- One of four direction keys on a round pad of a toy's remote, 90 degrees apart.
- Datum: centre of the pad, on the panel's outer face; x outward along the key, z up.
- The panel is 2 mm thick. Its opening will follow the key's outline with 0.2 mm a side. Strips of panel must remain between the keys.
- A raised rim surrounds the pad: inner radius 17.7 mm, 0.4 mm high.
- A push switch lies at x 10.5, its plunger's top at z −4. It travels 1.3 mm and springs back.
- Thumbs press anywhere on the key, with up to 30 N. The switch must close before the thumb rests on the rim.
- Keys are laid into the upturned panel by hand.
- 400,000 a year.

A quarter of a round pad suggests a petal: narrow at the centre, broad near the rim, ending 16.4 mm out. Neighbouring keys stay 3.8 mm apart, which leaves about 3.4 mm of panel between the openings.

The key stands 3 mm above the panel. After 1.3 mm of travel it is still 1.3 mm above the rim, which leaves some room for tilt when it is pressed at an edge.

A flange, 0.8 mm wide and 1 mm thick, lies under the panel and traps the key without any fastening. A 2 mm stem meets the switch at x 10.5. Under 30 N right over it, it carries 30 / 3.14 = 9.5 MPa. The worst place is an outer corner: the key then levers on the flange's straight edge opposite, 6.1 mm from the stem's axis and 13.7 mm from the corner, and the stem carries 30 × 13.7 / 6.1 = 67 N, or 67 / 3.14 = 21 MPa. That is still only about half the yield of ABS, about 40 MPa.

The key is injection moulded as a hollow cap with walls of about 1.2 mm and a 0.5 mm round on its top edge. The hollow side faces down, so the tool opens straight.

CAD program (build123d, mm):

```python
"""Petal key. The origin is on the pad's axis, 14 mm below the panel's outer face, which lies at z = FACE_H."""

import math
from build123d import *

DRAFT = math.tan(math.radians(1))
RIB_DRAFT = math.tan(math.radians(0.55))
SWITCH_H = 5
FACE_H = 14
SHELL = 2
PETAL_KEY = [(2.6, 0, 1.6), (13.6, -10, 3.4), (17.3, 0, 14), (13.6, 10, 3.4)]
KEY_R = 10.5
KEY_RISE, KEY_WALL, KEY_FLANGE = 3, 1.2, 0.8  # pressed at its edge, a key still stands above the pad's rim
RADIO_Z, RADIO_T = 3.4, 1.6


def outline(corners, z=0, grow=0):
    """A face at height z with rounded corners, its sides moved outward by grow."""
    points = [Vector(c[0], c[1], z) for c in corners]
    way = math.copysign(1, sum(a.cross(b).Z for a, b in zip(points, points[1:] + points[:1])))
    arcs = []
    for k, p in enumerate(points):
        a, b = (p - points[k - 1]).normalized(), (points[(k + 1) % len(points)] - p).normalized()
        turn = math.atan2(a.cross(b).Z, a.dot(b))
        if abs(turn) < 1e-6:
            continue
        p = p + Vector(a.Y + b.Y, -a.X - b.X) * (way * grow / (1 + a.dot(b)))
        r = corners[k][2] and max(corners[k][2] + math.copysign(1, turn * way) * grow, 0.2)
        reach = r * math.tan(abs(turn) / 2)
        arcs.append((p - a * reach, p + (b - a).normalized() * (r / math.cos(turn / 2) - r), p + b * reach) if r else (p,))
    edges = []
    for arc, after in zip(arcs, arcs[1:] + arcs[:1]):
        edges += [Edge.make_three_point_arc(*arc)] if len(arc) > 1 else []
        edges.append(Edge.make_line(arc[-1], after[0]))
    return Face(Wire(edges))


def levels(corners, *heights, at=Location()):
    """Sections for a ruled loft: the outline at each (z, grow)."""
    return [outline(corners, z, grow).moved(at) for z, grow in heights]


def drafted(corners, root, tip, slope=DRAFT, grow=0):
    """Sections for a wall or pocket that narrows from the height root to the height tip."""
    return levels(corners, (root, grow), (tip, grow - slope * abs(tip - root)))


def disc(at, z, d):
    return Face(Wire.make_circle(d / 2, Plane((*at, z))))


def post(at, root, tip, d, slope=RIB_DRAFT):
    """Sections for a boss or a cored hole of diameter d at its tip."""
    return [disc(at, root, d + 2 * slope * abs(tip - root)), disc(at, tip, d)]


corners = PETAL_KEY

inside, top = FACE_H - SHELL, FACE_H + KEY_RISE
with BuildPart() as key:
    loft(levels(corners, (inside - 1, KEY_FLANGE), (inside, KEY_FLANGE)), ruled=True)
    loft(drafted(corners, inside, top), ruled=True)
    fillet(key.edges().group_by(Axis.Z)[-1], 0.5)
    loft(drafted(corners, inside - 1, top - KEY_WALL, grow=-KEY_WALL + 0.05), ruled=True, mode=Mode.SUBTRACT)
    loft(post((KEY_R, 0), top - KEY_WALL, RADIO_Z + RADIO_T + SWITCH_H, 2), ruled=True)

result = key.part
```
